Requirements for the piece that ties a gearmotor to the nylon tray of a powered shoe and supports the cord pulley's hub. Datum in mm: gearbox face and shaft axis.
- Gearbox: 37 diameter, centred 7 below the shaft. Boss 12 diameter, 6 long, round the shaft. Six M3 threads, 3 deep, on a 31 circle about the gearbox's centre, the first level with that centre.
- Tray: M3 threads 24 to each side and 7 below the shaft, in the plane of the gearbox face.
- Ball bearing 10 x 19 x 5, from 9 to 14 out; it arrives already on the hub.
- A cord guide closes the bearing in at 14 out, on M3 screws 9.3 to each side and 8.3 above the shaft.
- Load: up to 150 N of cord pull, 27.5 out; torque up to 2.5 N m.
- 30 a year.

Shaft and bearing must share one axis, so boss bore and bearing seat belong in one piece and one set-up. The mount is milled from 6061-T6 with both bores cut from the same side, and the remaining stock is then faced off the back.

The 12 mm bore centres the mount on the gearbox's boss. The 19 mm seat is 5 mm deep and toleranced JS7, which leaves the bearing between 0.02 mm loose and 0.01 mm tight. It slides in with its hub or needs a light press, which must go on the outer ring, through a tube over the hub, and not through the balls. A 16.6 mm relief behind it keeps the inner ring free.

The flange is 3.5 mm thick. An M3 x 6 countersunk screw then reaches 2.5 mm into the motor's 3 mm threads and cannot bottom. Only four of the six threads are used, as the 25 mm wide nose covers the upper two.

Two more countersunk holes fix the flange to the tray. They are 48 mm apart, so 2.5 N m puts about 52 N on each. The nose holds tapped holes for the guide.

The part in CadQuery (millimetres):

```python
"""Motor mount."""

from math import cos, radians, sin
import cadquery as cq

M3_CLEAR = 3.4
M3_HEAD = 6.72
SHAFT_OFFSET = 7
MOTOR_BOSS_D = 12
MOTOR_HOLES = [(15.5 * cos(radians(a)), 15.5 * sin(radians(a)) - SHAFT_OFFSET) for a in (0, 180, 240, 300)]
FLANGE, FLANGE_TOP = 3.5, 11.5
NOSE_WIDTH, NOSE_END, NOSE_CORNER = 25, 14, 3
FLANGE_SIDE = [(13, -24.8), (31, -SHAFT_OFFSET), (NOSE_WIDTH / 2, FLANGE_TOP)]
BEARING_D = 19
BEARING_WIDTH = 5
BEARING_RELIEF = 16.6
LEAD_IN = 0.4
MOUNT_SCREWS = [(-24, -SHAFT_OFFSET), (24, -SHAFT_OFFSET)]
GUIDE_SCREWS = [(-9.3, 8.3), (9.3, 8.3)]

flange = (
    cq.Workplane("XY")
    .polyline([*FLANGE_SIDE, *((-x, y) for x, y in reversed(FLANGE_SIDE))])
    .close()
    .extrude(FLANGE)
    .edges("|Z and >Y").fillet(NOSE_CORNER)
    .edges("|Z and (<X or >X)").fillet(6)
    .edges("|Z and <Y").fillet(7)
)

n = NOSE_WIDTH / 2
nose = (
    cq.Workplane("XY")
    .polyline([(n, -n), (n, FLANGE_TOP), (-n, FLANGE_TOP), (-n, -n)])
    .close()
    .extrude(NOSE_END)
    .edges("|Z and >Y").fillet(NOSE_CORNER)
    .edges("|Z and <Y").fillet(n - 0.5)
)

result = (
    flange.union(nose)
    .copyWorkplane(cq.Workplane("XY", origin=(0, 0, NOSE_END)))
    .pushPoints([(0, 0)])
    .cboreHole(MOTOR_BOSS_D, BEARING_D, BEARING_WIDTH)
    .pushPoints([(0, 0)])
    .hole(BEARING_RELIEF, BEARING_WIDTH + 1)
    .pushPoints([(0, 0)])
    .cskHole(MOTOR_BOSS_D, BEARING_D + 2 * LEAD_IN, 90, 1)
    .pushPoints(GUIDE_SCREWS)
    .hole(3, 8)
    .copyWorkplane(cq.Workplane("XY", origin=(0, 0, FLANGE)))
    .pushPoints(MOTOR_HOLES + MOUNT_SCREWS)
    .cskHole(M3_CLEAR, M3_HEAD, 90, FLANGE + 1)
)
```
